Two of these close into the four walls of a vacuum oven's square chamber, so 1,200 a year. Take lengths from the rear face of the front flange.

The flange has an opening 356 mm square with 8 mm corner radii, which the walls continue. The back is a plate 358 mm square, whose inner face lies at 498 mm; it is welded against the walls' rear end.

Outside is 1.01 bar and inside full vacuum: 0.101 N on each square millimetre. Two closed hoops of 25 × 12 mm bar will be welded round the walls, centred at 82 and 292 mm, and a further yoke under the floor at 484 mm. Aluminium heat spreaders are clamped to the outside and need flat faces. In normal use the walls may reach about 285 °C, an estimate still to be tested. Samples may be damp, and every joint must hold vacuum for hours.

A closed square can't be folded on a press brake, but two channels can. Each half is laser cut from 5 mm stainless 304, given two bends, and TIG welded to its twin. That leaves only two lengthwise seams to make tight. 304 stands the heat and damp without a coating that could gas off into the vacuum.

The seams run along the middle of roof and floor. In a square under outside pressure the bending there is half of that at the corners, and the corners stay unbroken sheet.

The hoops set the wall. The widest clear bay, from the rear hoop to the back plate, is 200 mm: 0.101 × 200² / (2 × 5²) = 81 MPa. At 4 mm it would be 126 MPa.

Each channel is 366 mm across, 183 mm deep and 498 mm long. The bends have 8 mm inside radius to match the flange, and leave broad flat faces for the heat spreaders.

The part in CadQuery (millimetres):

```python
"""Chamber half."""

import cadquery as cq

BORE, BORE_L, BORE_R, WALL = 356, 508, 8, 5
SHELL = BORE + 2 * WALL
FLANGE_T = 10
SHELL_L = BORE_L - FLANGE_T
size = SHELL
t = WALL
r = BORE_R
length = SHELL_L

bore = (
    cq.Workplane("XY")
    .box(size / 2 - t, size - 2 * t, length, centered=(False, True, False))
    .edges("|Z and >X")
    .fillet(r)
)

half = (
    cq.Workplane("XY")
    .box(size / 2, size, length, centered=(False, True, False))
    .edges("|Z and >X")
    .fillet(r + t)
    .cut(bore)
)

result = half
```
